Please design the impeller for a pool robot's thruster. It should pass about 0.4 l/s at 3,000 rpm, and also work in reverse. The motor gives 0.02 N m, 0.04 at peak.

Measure z forward from the duct's aft face, in mm. The impeller goes over the motor's rotating bell, which is 23 across and runs from z 4 to 20.5. The bell's aft face has two M2 threads, 7 from the axis to each side, and the shaft's head stands out of its centre, 4.8 across and 1.2 high. The duct's bore is about 42.3 where the blades can run, and its fixed arms begin at z 21.5.

Service changes the impeller from astern with a screwdriver. It runs in chlorinated water and meets leaf stalks and grit. Both thrusters use the same part: 100,000 a year.

With the bell inside the hub, the water gets a ring between about 27 and 41 mm, some 750 mm². A pitch of 24 mm at 50 turns a second drives it at 1.2 m/s. The three blades, 2.2 mm thick along the axis, fill 3 × 2.2 / 24 or 28% of the ring, which leaves about 540 mm² and 0.65 l/s without slip. The need of 0.4 l/s is 62% of that, so slip may take just over a third; a flow test in the duct must show that it takes no more.

I mould it in polypropylene with 30% glass, which takes up almost no water and keeps the blades stiff at 2.2 mm thick.

Three blades sweep 84° each. That is less than the 120° between them, so no blade hides another along the axis and the mould opens straight, with no slides. The 41 mm tips leave about 0.65 mm to the bore.

The hub is a cup that slips over the bell with a little play. Its 2 mm end wall has two holes for the M2 screws and a 5.4 mm hole that clears the shaft's head. The screws face astern, where service reaches them.

The part in build123d (millimetres):

```python
"""Impeller. Three helical blades of 24 mm pitch on a hub that surrounds the rotor's bell."""

import math
from build123d import *

DRAFT = 1
SIDES = (1, -1)  # the two screws, on either side of the axis
BELL_D, BELL_Z, BELL_SCREW = 23, (4, 20.5), 7
IMPELLER_D, BLADES, BLADE_Z, BLADE_SWEEP, BLADE_T = 41, 3, (6, 13.8), 84, 2.2


def rise(length, degrees=DRAFT):
    return abs(length) * math.tan(math.radians(degrees))


def point(axis, level, u, v):
    """A point of the plane square to that axis; u and v run along the other two axes, in the order x, y, z."""
    return Vector({"x": (level, u, v), "y": (u, level, v), "z": (u, v, level)}[axis])


def outline(corners, axis="z", level=0):
    """A closed wire through the corners, rounded where they have a radius."""
    at = [point(axis, level, *c[:2]) for c in corners]
    turns = []
    for k, here in enumerate(at):
        radius = corners[k][2] if len(corners[k]) > 2 else 0
        back, on = (at[k - 1] - here).normalized(), (at[(k + 1) % len(at)] - here).normalized()
        half = math.acos(back.dot(on)) / 2
        leg = radius / math.tan(half)
        turns.append((here + back * leg, here + (back + on).normalized() * (radius / math.sin(half) - radius) if radius else None, here + on * leg))
    edges = []
    for (start, middle, end), following in zip(turns, turns[1:] + turns[:1]):
        if middle is not None:
            edges.append(Edge.make_three_point_arc(start, middle, end))
        if (following[0] - end).length > 1e-6:
            edges.append(Edge.make_line(end, following[0]))
    return Wire(edges)


def rect(u0, u1, v0, v1, radius=0):
    return [(u, v, radius) if radius else (u, v) for u, v in ((u0, v0), (u1, v0), (u1, v1), (u0, v1))]


def post(u, v, d, axis, start, end, draft=DRAFT):
    """A round boss or hole, d across at start."""
    base = Plane(point(axis, start, u, v), z_dir=point(axis, end - start, 0, 0))
    if not draft:
        return Solid.make_cylinder(d / 2, abs(end - start), base)
    return Solid.make_cone(d / 2, d / 2 - rise(end - start, draft), abs(end - start), base)


def pin(u, v, d, axis, start, end):
    return post(u, v, d, axis, start, end, 0)


SHAFT_HEAD = (4.8, 1.2)


def blade_band(k, lift, thickness, outer=IMPELLER_D / 2 + 1, flare=0):
    """A helical band over the sweep of blade k, from lift to lift + thickness along the axis; its ends lean outward by the flare."""
    sections = []
    for step in range(7):
        z = BLADE_Z[0] + (BLADE_Z[1] - BLADE_Z[0] - BLADE_T) * step / 6 + lift
        place = Rot(Z=360 * k / BLADES + BLADE_SWEEP * step / 6) * Pos(0, 0, z) * Rot(X=flare * (3 - step) / 3)
        sections.append(place * outline(rect(BELL_D / 2 + 0.6, outer, 0, thickness), "y"))
    return Solid.make_loft(sections)


def blade_shadows(outer=IMPELLER_D / 2 + 1):
    """The room ahead of each blade."""
    return [blade_band(k, BLADE_T / 2, BELL_Z[1], outer, 4) for k in range(BLADES)]


low, high = BELL_Z
with BuildPart() as impeller:
    add([blade_band(k, 0, BLADE_T) for k in range(BLADES)])
    add(post(0, 0, IMPELLER_D, "z", 0, high, 0), mode=Mode.INTERSECT)
    add(post(0, 0, BELL_D + 3.8, "z", high, low - 2, 1.5))
    add([post(0, 0, BELL_D + 4.8, "z", low, high, 1.5) & ahead for ahead in blade_shadows()])  # ahead of each blade the hub's draft turns round
    add([post(0, 0, BELL_D + 0.24, "z", low, high + 1, -DRAFT), pin(0, 0, SHAFT_HEAD[0] + 0.6, "z", 0, low),
         *[pin(s * BELL_SCREW, 0, 2.4, "z", 0, low) for s in SIDES]], mode=Mode.SUBTRACT)

result = impeller.part
```
